After a stator has been wound, each slot needs its mouth shut and its two neighbouring coils kept apart, at up to 325 V and 100 °C, before resin is poured in. The slot's mouth is 2.4 mm wide at radius 30 and opens under the tooth tips to 5.6 mm at radius 30.8; the bottom is at radius 41.7, and a 0.25 mm film lines the walls, the bottom and the tips. The coils start at radius 31.3 and leave a lane between them that is 2.2 mm wide at its narrowest, while slot and end plates together are 24 mm long. A year's motors take 18,000 pieces, each put in from the end.

One moulding does both jobs: a head behind the mouth and a blade between the coils. PBT with 30 % glass stays stiff at 100 °C and insulates, and the V0 grade resists flame. At 18,000 a year a mould is worth its cost.

The head lies between radius 30.35 and 31.25, just clear of the coils. It is 4.5 mm wide at its back and tapers with the lined tooth tips to 2.7 mm. That is more than the 2.4 mm mouth, so it cannot drop into the bore.

The blade is 0.9 mm thick. In the 2.2 mm lane this leaves room to slide past the wire and for resin to flow on both sides. It ends at radius 41.25, and the coils end by radius 41.1, so they are parted over their full depth. The section is constant over 24 mm, so that the piece can slide in from the end. For that it has 0.2 mm of play between the blade's end and the lined bottom: the head lies on the lined tips, so with a blade that reached the liner, at radius 41.45, a piece moulded a few hundredths too deep would jam or drag the film along. The mould parts along the middle of the blade.

CAD program (CadQuery, mm):

```python
"""Slot wedge."""

from math import atan2, cos, degrees, radians, sin, tan
import cadquery as cq

SLOTS = 18
SHEETS, SHEET_T, STACK_Z = 60, 0.35, 22
STACK_L = SHEETS * SHEET_T
HALF_SLOT = 180 / SLOTS
TOOTH_W = 5.2
MOUTH_W = 2.4
TIP_CORNER = 0.5
TIP_R, WEDGE_R, SLOT_R = 30, 30.8, 41.7  # along the slot: end of the mouth, root of the tips, bottom
INSULATOR_T = 1.5
LINER_T, LINER_LAP = 0.25, 1.5  # it laps under the tooth tips
LINER_Z, LINER_L = STACK_Z - INSULATOR_T, STACK_L + 2 * INSULATOR_T
WEDGE_BACK, WEDGE_BLADE = 31.25, 0.9
WEDGE_PLAY = 0.2  # from the blade's end to the lined bottom, so that the wedge slides in


def polar(radius, angle, across=0):
    """The point at a radius and an angle, and so far across that ray."""
    a = radians(angle)
    return radius * cos(a) - across * sin(a), radius * sin(a) + across * cos(a)


def flank(x, inset=0):
    """Half the width of a slot that lies along +x, inset from the teeth."""
    return x * tan(radians(HALF_SLOT)) - (TOOTH_W / 2 + inset) / cos(radians(HALF_SLOT))


def mirrored(side):
    """The corners of one side of a slot, and those of the other before them."""
    return [(x, -y) for x, y in side] + side[::-1]


TIP_ROOT = (WEDGE_R, flank(WEDGE_R))
TIP_SLOPE = degrees(atan2(TIP_ROOT[1] - MOUTH_W / 2, WEDGE_R - TIP_R))


def under_tip(along, inset=0):
    """The point so far from the root of a tooth's tip toward the mouth, inset from the steel."""
    x, y = polar(along, TIP_SLOPE, inset)
    return TIP_ROOT[0] - x, TIP_ROOT[1] - y


def make_slot_wedge():
    """Slid in after winding: its head shuts the slot's mouth, and its blade parts the two coils."""
    shoulder = under_tip(TIP_CORNER, LINER_T)
    side = [
        under_tip(LINER_LAP, LINER_T),
        shoulder,
        (WEDGE_BACK, shoulder[1]),
        (WEDGE_BACK, WEDGE_BLADE / 2),
        (SLOT_R - LINER_T - WEDGE_PLAY, WEDGE_BLADE / 2),
    ]
    return (
        cq.Workplane("XY")
        .workplane(offset=LINER_Z)
        .polyline(mirrored(side))
        .close()
        .extrude(LINER_L)
    )


result = make_slot_wedge()
```
